A loading arm's pedestal has a service opening, 246 mm wide and 520 mm high, that needs a removable cover. One fitter takes it off with a hand tool, and the hall is hosed down every day.

Measure from the wall's face, at a point 5 mm above the opening's centre. A foam seal lies on the wall and should be squeezed to 4 mm. It can take a rim on a rectangle of 280 by 560 mm. Four tapped M5 blocks stand on the wall, 18 mm high. Their outer faces are 139.2 mm to each side of the centre, and their threads run sideways, 12 mm off the wall, 260 mm above and below the measuring point.

Nothing inside reaches out past the wall. The cover carries no load beyond the seal's push. Keep it light. We build 60 arms a year.

With the threads running sideways, the cover becomes a shallow tray whose long flanges lie against the blocks. Its face then has no screw holes for water or dirt to sit in.

It is 304 sheet, 0.8 mm thick, laser-cut and folded on all four sides to 280 by 560 mm and 18 mm deep. The flanges stiffen the thin face, and their edges form the rim that presses into the seal. The whole weighs about 1.2 kg.

With the rim 4 mm off the wall, the threads lie 8 mm inside it, so the four 5.5 mm holes sit 10 mm below the face. The blocks end 3.2 mm short of the face's inside. The holes are well clear of the bends, so they are laser-cut with the blank. But they open inside the seal, each with a gap of 0.25 mm round its screw, and a bare screw head won't keep the hose's water out. So an M5 sealing washer goes under each head, of stainless steel with EPDM bonded to its underside. At 10 mm across it lies on the flat of the flange, 3 mm clear of the rim, where the block backs it.

The flanges stop 2.6 mm short of each corner to let the bends form. Those reliefs are welded shut and dressed.

CAD program (FreeCAD, mm):

```python
"""Service cover. A tray: its face on z = 0, which lies 22 mm off the wall, its four flanges below. The corners' reliefs are welded shut and dressed"""

import math

import FreeCAD as App
import Part
from FreeCAD import Vector

CLEAR = {3: 3.4, 4: 4.5, 5: 5.5, 6: 6.6, 8: 9, 10: 11, 12: 12.5, 16: 16.5}
COVER_W = 280
COVER_H = 560
COVER_D = 18
COVER_T = 0.8
COVER_SCREW_PITCH, COVER_SCREW_OUT = 520, 12
GASKET_T, GASKET_SQUEEZE = 6, 2


def folded_section(across, depth, t, r):
    """The section, on the XZ plane, of a sheet whose two flanges are folded down with inside radius r."""
    x = across / 2
    cx, cz = x - r - t, -r - t  # centre of the bend at +x

    def line(x1, z1, x2, z2):
        return Part.LineSegment(Vector(x1, 0, z1), Vector(x2, 0, z2)).toShape()

    def bend(side, radius):
        m = radius * math.sqrt(0.5)
        return Part.Arc(
            Vector(side * (cx + radius), 0, cz),
            Vector(side * (cx + m), 0, cz + m),
            Vector(side * cx, 0, cz + radius),
        ).toShape()

    edges = [
        line(x, -depth, x, cz),
        bend(1, r + t),
        line(cx, 0, -cx, 0),
        bend(-1, r + t),
        line(-x, cz, -x, -depth),
        line(-x, -depth, -x + t, -depth),
        line(-x + t, -depth, -x + t, cz),
        bend(-1, r),
        line(-cx, -t, cx, -t),
        bend(1, r),
        line(x - t, cz, x - t, -depth),
        line(x - t, -depth, x, -depth),
    ]
    return Part.Face(Part.Wire(edges))


relief = 2 * COVER_T + 1
sheets = []
for across, along, angle in ((COVER_W, COVER_H, 0), (COVER_H, COVER_W, 90)):
    half = along / 2 - relief
    section = folded_section(across, COVER_D, COVER_T, COVER_T)
    section.translate(Vector(0, -half, 0))
    sheet = section.extrude(Vector(0, 2 * half, 0))
    sheet.rotate(Vector(0, 0, 0), Vector(0, 0, 1), angle)
    sheets.append(sheet)
tray = sheets[0].fuse(sheets[1]).removeSplitter()

screw_z = COVER_SCREW_OUT - GASKET_T + GASKET_SQUEEZE - COVER_D
for y in (-COVER_SCREW_PITCH / 2, COVER_SCREW_PITCH / 2):
    # opens inside the seal, so a sealing washer goes under each screw's head
    tray = tray.cut(Part.makeCylinder(CLEAR[5] / 2, 2 * COVER_W, Vector(-COVER_W, y, screw_z), Vector(1, 0, 0)))

result = tray
Part.show(result)
```
